- The grip of a pair of dividers: finger and thumb twirl it to swing an arc. 50,000 a year.
- Datum: the top of a curved spring strip on which it stands. The strip is 1 mm thick, 22 mm wide and bent to 18 mm outside radius.
- The strip's hole is 5.6 mm along the curve and 4.25 mm across, with 1.8 mm corner radii. The twirl must pass into the strip here.
- A standard M4 nut, 3.2 mm high, goes inside the curve; its face lies 1.36 mm below the datum. At least 15 mm below the datum is free.
- A thumb may push 30 N sideways at the top.
- Shut, the tool measures 235 mm from its points to the datum; 300 mm is the limit for the whole.
- Sweaty hands, damp sheds, a little oil.

I make grip and stud in one piece, cold headed from C10C wire, with thread and diamond knurl rolled and the whole blackened. The grip is 7 mm across and 30 mm long, enough for two fingertips and well inside the length limit.

The sideways push shapes the shoulder. A flat shoulder would stand on a line along the top of the curve, so I hollow it to the strip's 18 mm radius and it seats over its full width. Then 30 N at the top lifts one side with 30 x 30 / 3.5 = 257 N, and the nut's preload, an estimated 1.5 kN, keeps it down. Without that seat the M4 stud would take the bending alone.

Two flats, 4.1 mm apart, on a 4.8 mm neck carry the twirl. The neck goes only 0.5 mm into the strip, so the thread is complete 0.16 mm before the nut begins. The stud is 6 mm long and shows 1.4 mm beyond the nut.

The model, in CadQuery:

```python
"""Handle."""

import math

import cadquery as cq

BOW_R = 18
BOW_W = 22
HANDLE_D, HANDLE_L, HANDLE_EDGE = 7, 30, 1
STUD_D = 4
STUD_L = 6
NECK_D, NECK_W, NECK_H = 4.8, 4.1, 0.5  # flats on the stud carry the twirl into the bow
EDGE = 0.3
KNURL_PITCH, KNURL_ROW, KNURL_DEPTH = 1.5, 1.2, 0.25
DIAMOND_W, DIAMOND_L = 1.2, 2.7


def knurl(d, start, end):
    """The diamonds that are rolled into a grip between two heights, in staggered rows."""
    count, rows = round(math.pi * d / KNURL_PITCH), int((end - start) / KNURL_ROW) - 1
    first = (start + end - (rows - 1) * KNURL_ROW) / 2
    mouth = [
        (d / 2, DIAMOND_W / 2, 0),
        (d / 2, 0, DIAMOND_L / 2),
        (d / 2, -DIAMOND_W / 2, 0),
        (d / 2, 0, -DIAMOND_L / 2),
    ]
    tip = (d / 2 - KNURL_DEPTH, 0, 0)
    outlines = [mouth] + [[mouth[i - 1], mouth[i], tip] for i in range(4)]
    faces = [
        cq.Face.makeFromWires(cq.Wire.makePolygon([cq.Vector(*p) for p in outline], close=True))
        for outline in outlines
    ]
    diamond = cq.Solid.makeSolid(cq.Shell.makeShell(faces))
    return [
        diamond.moved(cq.Location((0, 0, first + row * KNURL_ROW), (0, 0, 1), 360 * (k + row / 2) / count))
        for row in range(rows)
        for k in range(count)
    ]


def neck():
    """The handle's neck: round, with two flats."""
    return (
        cq.Workplane("XY")
        .circle(NECK_D / 2)
        .extrude(NECK_H, both=True)
        .intersect(cq.Workplane("XY").box(2 * NECK_D, NECK_W, 2 * NECK_H))
    )


bow = cq.Workplane("XZ", origin=(0, 0, -BOW_R)).circle(BOW_R).extrude(BOW_W / 2, both=True)
stud = cq.Workplane("XY").circle(STUD_D / 2).extrude(-STUD_L).faces("<Z").edges().chamfer(EDGE)

handle = (
    cq.Workplane("XY", origin=(0, 0, -NECK_H))
    .circle(HANDLE_D / 2)
    .extrude(NECK_H + HANDLE_L)
    .faces(">Z")
    .edges()
    .fillet(HANDLE_EDGE)
    .cut(bow)
    .union(neck())
    .union(stud)
)

grip = handle.val().cut(*knurl(HANDLE_D, EDGE, HANDLE_L - HANDLE_EDGE))

result = cq.Workplane(obj=grip.clean())
```
